The rear bell closes a stepper motor and carries its bearing, encoder and outlet. Stations run rearward from the housing joint, in mm; −X is the cable side.

- Housing bore 98 H6, sealed. Four M5 tie screws at (28.5, 48) and each quarter turn reach 13 in, at 3 kN cold and about 5 kN at 85 °C, as the aluminium outgrows them.
- Winding end: reaches 12, between radii 30 and 45.
- Bearing 47 outside, from −2 to 12, sliding, no creep; spring and shim fill 2.7 behind it. Radial load 93 N. Shaft neck 12.
- Encoder board: front at 24.5, bore 29.15, M3 at radius 32, at 60°, 180° and 290°.
- Cover: bore 85 H8, rests at 24.5, M3 at radius 37.5, every 120° from 0°.
- Outlet block at X = −55: M3 at station 7, Y ±12.
- Phase plug enters there: stations 3.6 to 11, Y −6.45 to 0.45; its latch, Y −4.7 to −1.3, reaches 13.4. Earth screw M3 at 12.2, Y 4.2.
- 85 °C, IP54. 5,000 a year.

Everything here hangs on one bearing axis, so I keep it in one casting: A356 from a gravity die, with spigot and bearing seat turned in one chucking.

The seat is 47.01 mm, which lets the bearing slide. Its floor at 14.7 mm backs shim and spring, and an O-ring groove in the wall stops creep. A 24 mm hole passes the neck.

Six posts of 7 mm rise to 24.5 mm and are faced together, so board and cover share one level. A 29 mm pilot centres the board without adjustment.

The tie threads are 14.5 mm deep in 16 mm blind holes, which leaves 2.5 mm of metal to the rear face.

On the cable side a pocket of 13.4 × 15 mm, 5.5 mm deep, gives the earth lug a bare floor. A window of 12.2 × 9 mm through that floor passes the phase plug with at least 0.8 mm all round. The outlet screws get blind holes, so they need no seals.

The model, in CadQuery:

```python
"""Rear bell."""

import math
import cadquery as cq

FRAME = 110
ARM = 71  # width of the four arms of the body's cross section
ARM_R = 1.5
BELL_L = 18.5
TIE_X, TIE_Y = 28.5, 48  # tie screws, in a pinwheel
TIE_D = 5
TIE_THREAD = 14.5
TIE_DRILL = 16
STOCK = 1
CAST_R = 1.5
DRAFT, CORE_DRAFT = 1.2, 2.5
LEAD_IN = 0.5
REAR_REGISTER = 98
SPIGOT_L, SPIGOT_PLAY, COVER_PLAY, SPIGOT_BORE = 6, 0.01, 0.05, 91.2  # the bells are js6 in H6 registers: 0 to 0.04 of play
O_DEPTH = 1.5
O_WIDTH = 2.7
O_AT = 1.5
COVER_O_DEPTH = 1.6  # a lighter squeeze, so that a hand takes the cover off
CREEP_DEPTH = 1.25
CREEP_W = 2
NOTCH_FLAT = 53.7  # from the axis to the flat in each notch
REAR_FLOOR, REAR_HUB_D, REAR_HUB_END, REAR_HOLE = 14.7, 54, -3.5, 24
REAR_BEARING = (20, 47, 14)
SEAT_PLAY, REAR_CREEP_AT = 0.01, 5  # this bearing slides in its seat
COVER_REGISTER, COVER_SPIGOT_BORE = 85, 79
DECK = BELL_L + SPIGOT_L  # the faced level that carries cover and encoder board
POST_D = 7
SMALL_D = 3
BOARD_PILOT_D, BOARD_PILOT_H = 29, 2.2  # it centres the encoder board on the bearing
PAD_W = 38  # seat of the outlet block
TERMINAL_AT, TERMINAL_END, TERMINAL_W, TERMINAL_DEPTH, TERMINAL_R = 2.2, 15.6, 15, 5.5, 2.2  # terminal pocket under the block
WINDOW_END, WINDOW_W, WINDOW_DEPTH = 14.4, 9, 12  # the phase plug goes in through the pocket's floor, with room at its corners for the stator's length and clocking
WINDOW_Y = (WINDOW_W - TERMINAL_W) / 2
EARTH_AT = 12.2
EARTH_Y = 4.2
OUTLET_SCREW_AT, OUTLET_SCREW_Y, OUTLET_THREAD, OUTLET_DRILL = 7, 12, 7.6, 8.7
COVER_SCREW_R = 37.5
BOARD_SCREW_R, BOARD_SCREW_ANGLES = 32, (60, 180, 290)
TAP_DRILL = {3: 2.5, 5: 4.2}


def lean(depth, angle=CORE_DRAFT):
    return depth * math.tan(math.radians(angle))


def polar(radius, angle):
    return turned((radius, 0), angle)


def turned(point, angle):
    """A point, with its corner radius if it has one, turned about the axis."""
    c, s = math.cos(math.radians(angle)), math.sin(math.radians(angle))
    return (point[0] * c - point[1] * s, point[0] * s + point[1] * c, *point[2:])


TIES = [turned((TIE_X, TIE_Y), 90 * k) for k in range(4)]
COVER_SCREWS = [polar(COVER_SCREW_R, 120 * k) for k in range(3)]
BOARD_SCREWS = [polar(BOARD_SCREW_R, angle) for angle in BOARD_SCREW_ANGLES]
DECK_HOLES = COVER_SCREWS + BOARD_SCREWS


def outline(corners):
    """A sketch through corners (x, y) or (x, y, radius)."""
    points = [c[:2] for c in corners]
    sketch = cq.Sketch().polygon([*points, points[0]])
    for x, y, radius in (c for c in corners if len(c) == 3):
        sketch = sketch.reset().vertices(cq.selectors.NearestToPointSelector((x, y, 0))).fillet(radius)
    return sketch.reset()


def turning(corners):
    """A half section (radius, z), revolved about Z."""
    return cq.Workplane("XZ").placeSketch(outline(corners)).revolve(360, (0, 0, 0), (0, 1, 0))


def cross():
    """The bells' outline: four arms, and a flat across each notch."""
    half, arm, flat = FRAME / 2, ARM / 2, NOTCH_FLAT * math.sqrt(2) - ARM / 2
    quarter = [(half, arm, ARM_R), (flat, arm, 1), (arm, flat, 1), (arm, half, ARM_R)]
    return outline([turned(c, 90 * k) for k in range(4) for c in quarter])


def spigot_edge(register, root, way, play=SPIGOT_PLAY, depth=O_DEPTH):
    """The turned outside of a spigot, from its root to its tip: O-ring groove and lead-in."""
    r, groove = (register - play) / 2, register / 2 - depth
    steps = [(r, 0), (r, O_AT), (groove, O_AT), (groove, O_AT + O_WIDTH), (r, O_AT + O_WIDTH), (r, SPIGOT_L - LEAD_IN), (r - LEAD_IN, SPIGOT_L)]
    return [(x, root + way * z) for x, z in steps]


def creep_groove(seat, station):
    return [(seat, station), (seat + CREEP_DEPTH, station), (seat + CREEP_DEPTH, station + CREEP_W), (seat, station + CREEP_W)]


def rear_bell_casting():
    tip, face, back, deck, hub = -SPIGOT_L - STOCK, -STOCK, BELL_L + STOCK, DECK + STOCK, REAR_HUB_END - STOCK
    spigot, room, boss = REAR_REGISTER / 2 + STOCK, SPIGOT_BORE / 2, REAR_HUB_D / 2
    ring, well = COVER_REGISTER / 2 + STOCK, COVER_SPIGOT_BORE / 2
    pad, pilot, top = FRAME / 2 + STOCK + lean(BELL_L, DRAFT), BOARD_PILOT_D / 2 + STOCK, deck + BOARD_PILOT_H

    body = cq.Workplane("XY", origin=(0, 0, face)).placeSketch(cross()).extrude(back - face, taper=DRAFT)
    outlet_pad = (
        cq.Workplane("XY", origin=(-(pad + room) / 2, 0, face))
        .rect(pad - room, PAD_W)
        .extrude(back - face, taper=DRAFT)
    )
    rear_spigot = cq.Workplane("XY", origin=(0, 0, tip)).circle(spigot).extrude(-tip)
    cover_ring = cq.Workplane("XY", origin=(0, 0, face)).circle(ring).extrude(deck - face)
    body = body.union(outlet_pad).union(rear_spigot).union(cover_ring)

    body = body.cut(turning([(0, BELL_L), (well - lean(SPIGOT_L, 4), BELL_L, CAST_R), (well, deck), (0, deck)]))
    body = body.union(turning([(0, BELL_L - 1), (pilot + 4, BELL_L - 1), (pilot + 4, BELL_L), (pilot + lean(top - BELL_L), BELL_L, CAST_R), (pilot, top), (0, top)]))
    winding_room = [(0, tip), (room, tip), (room - lean(REAR_FLOOR - tip, 2.1), REAR_FLOOR, 1.5), (boss + lean(REAR_FLOOR - hub), REAR_FLOOR, 1.5), (boss, hub), (0, hub)]
    body = body.cut(turning(winding_room))

    post = cq.Solid.makeCone(POST_D / 2 + lean(SPIGOT_L), POST_D / 2, deck - BELL_L)
    posts = cq.Workplane("XY", origin=(0, 0, BELL_L)).pushPoints(DECK_HOLES).eachpoint(lambda loc: post.moved(loc), True)
    return body.union(posts)


def rear_bell_bore():
    seat = (REAR_BEARING[1] + SEAT_PLAY) / 2
    return [(seat + LEAD_IN, REAR_HUB_END), (seat, REAR_HUB_END + LEAD_IN), *creep_groove(seat, REAR_CREEP_AT), (seat, REAR_FLOOR), (REAR_HOLE / 2, REAR_FLOOR), (REAR_HOLE / 2, DECK + BOARD_PILOT_H)]


def board_pilot():
    pilot, top = BOARD_PILOT_D / 2, DECK + BOARD_PILOT_H
    return [(pilot - LEAD_IN, top), (pilot, top - LEAD_IN), (pilot, DECK)]


def cover_spigot():
    return spigot_edge(COVER_REGISTER, BELL_L, 1, COVER_PLAY, COVER_O_DEPTH)


def drilled(plane, points, diameter, depth):
    """Round holes, to cut; a negative depth goes against the plane's normal."""
    return cq.Workplane(plane).pushPoints(points).circle(diameter / 2).extrude(depth)


inside = SPIGOT_BORE / 2 - 5
finished = [*rear_bell_bore(), *board_pilot(), *cover_spigot()[::-1], (FRAME, BELL_L), (FRAME, 0), *spigot_edge(REAR_REGISTER, 0, -1), (inside, -SPIGOT_L), (inside, REAR_HUB_END)]
side = cq.Plane(origin=(-FRAME / 2, 0, 0), xDir=(0, 0, 1), normal=(-1, 0, 0))

bell = rear_bell_casting().intersect(turning(finished))
bell = bell.cut(cq.Workplane(side).rect(FRAME, FRAME).extrude(FRAME))

bell = bell.cut(drilled(cq.Plane.XY(), TIES, TIE_D, TIE_THREAD))
bell = bell.cut(drilled(cq.Plane.XY(), TIES, TAP_DRILL[TIE_D], TIE_DRILL))
bell = bell.cut(drilled(cq.Plane.XY((0, 0, REAR_FLOOR - 1)), DECK_HOLES, SMALL_D, DECK))

for end, width, y, depth in ((TERMINAL_END, TERMINAL_W, 0, TERMINAL_DEPTH), (WINDOW_END, WINDOW_W, WINDOW_Y, WINDOW_DEPTH)):
    pocket = (
        cq.Workplane(side)
        .center((TERMINAL_AT + end) / 2, y)
        .rect(end - TERMINAL_AT, width)
        .extrude(-depth)
        .edges("|X")
        .fillet(TERMINAL_R)
    )
    bell = bell.cut(pocket)

outlet_screws = [(OUTLET_SCREW_AT, -OUTLET_SCREW_Y), (OUTLET_SCREW_AT, OUTLET_SCREW_Y)]
bell = bell.cut(drilled(side, [(EARTH_AT, EARTH_Y)], SMALL_D, -WINDOW_DEPTH))
bell = bell.cut(drilled(side, outlet_screws, SMALL_D, -OUTLET_THREAD))
bell = bell.cut(drilled(side, outlet_screws, TAP_DRILL[SMALL_D], -OUTLET_DRILL))

result = bell
```
